- Permanent pivot pin for a hand-tightened clamp. Three go into each clamp, so 60,000 a year.
- Datum: the underside of a lug 16 mm thick. The hole is 5.1 mm in diameter up to 13.5 mm, then a 118° conical seat, then 3.6 mm to the top face. Its entry is chamfered to 5.5 mm.
- A slot crosses the lug at mid-thickness, 3.8 or 6.6 mm wide. In it turns a tie 3 mm thick or a bolt eye 6 mm thick, each with a 5.2 mm hole.
- The slot must not close when the pin is fixed, and the turning piece must stay free.
- Cross load from the turning piece: 1,800 N.
- Room air, −20 to 150 °C, no rust.

Fixing the pin for good without pinching the slot is the whole problem. I make it a shoulder rivet. The 5 mm body stops on the conical seat inside the upper cheek, and only the thin tail beyond it is spread, so the squeeze stays within that cheek.

At 60,000 a year it is headed from 304 wire, with the tail extruded in the same run. The lower head is 7.5 mm across and 1.5 mm high, with a 0.2 mm radius beneath that the hole's chamfer clears. Once set, the tail fills the 3.6 mm hole and ends in a 5.5 mm head, which laps the hole by 0.95 mm all round. Orbital riveting at 3 kN at most puts no more than 153 MPa on the body, so it does not swell.

Double shear is 1,800 / 39.3 = 46 MPa. Bending across the wide slot is about 900 × 2.5 / 12.3 = 183 MPa if the lug bears 0.7 mm inside the slot's edges. That is close to the 205 MPa yield when cold and above the yield at 150 °C, so it needs a test.

The model, in CadQuery:

```python
"""Rivet. As set: the head bears on z = 0, the spread tail is on top."""

from math import radians, tan
import cadquery as cq

THICK = 16
RIVET_D = 5
RIVET_HOLE = 5.1
SHOULDER_L = 13.5
SHOULDER_ANGLE = 118  # the drill's point
TAIL_HOLE = 3.6  # the set tail fills it
SET_HEAD_D = 5.5
SET_HEAD_H = 1.2
HEAD_D = 7.5  # underneath
HEAD_H = 1.5
HEAD_R = 0.6
UNDER_HEAD_R = 0.2
SHOULDER_SLOPE = tan(radians(90 - SHOULDER_ANGLE / 2))


def shoulder(d):
    """The point of the rivet's shoulder at diameter d, from the face under its head."""
    return d / 2, SHOULDER_L + (RIVET_HOLE - d) / 2 * SHOULDER_SLOPE


rivet = (
    cq.Workplane("XZ")
    .moveTo(0, -HEAD_H)
    .lineTo(HEAD_D / 2 - HEAD_R, -HEAD_H)
    .tangentArcPoint((HEAD_R, HEAD_R))
    .lineTo(HEAD_D / 2, 0)
    .lineTo(RIVET_D / 2 + UNDER_HEAD_R, 0)
    .tangentArcPoint((-UNDER_HEAD_R, UNDER_HEAD_R))
    .lineTo(*shoulder(RIVET_D))
    .lineTo(*shoulder(TAIL_HOLE))
    .lineTo(TAIL_HOLE / 2, THICK)
    .lineTo(SET_HEAD_D / 2, THICK)
    .lineTo(SET_HEAD_D / 2, THICK + SET_HEAD_H - HEAD_R)
    .tangentArcPoint((-HEAD_R, HEAD_R))
    .lineTo(0, THICK + SET_HEAD_H)
    .close()
    .revolve(360, (0, 0, 0), (0, 1, 0))
)

result = rivet
```
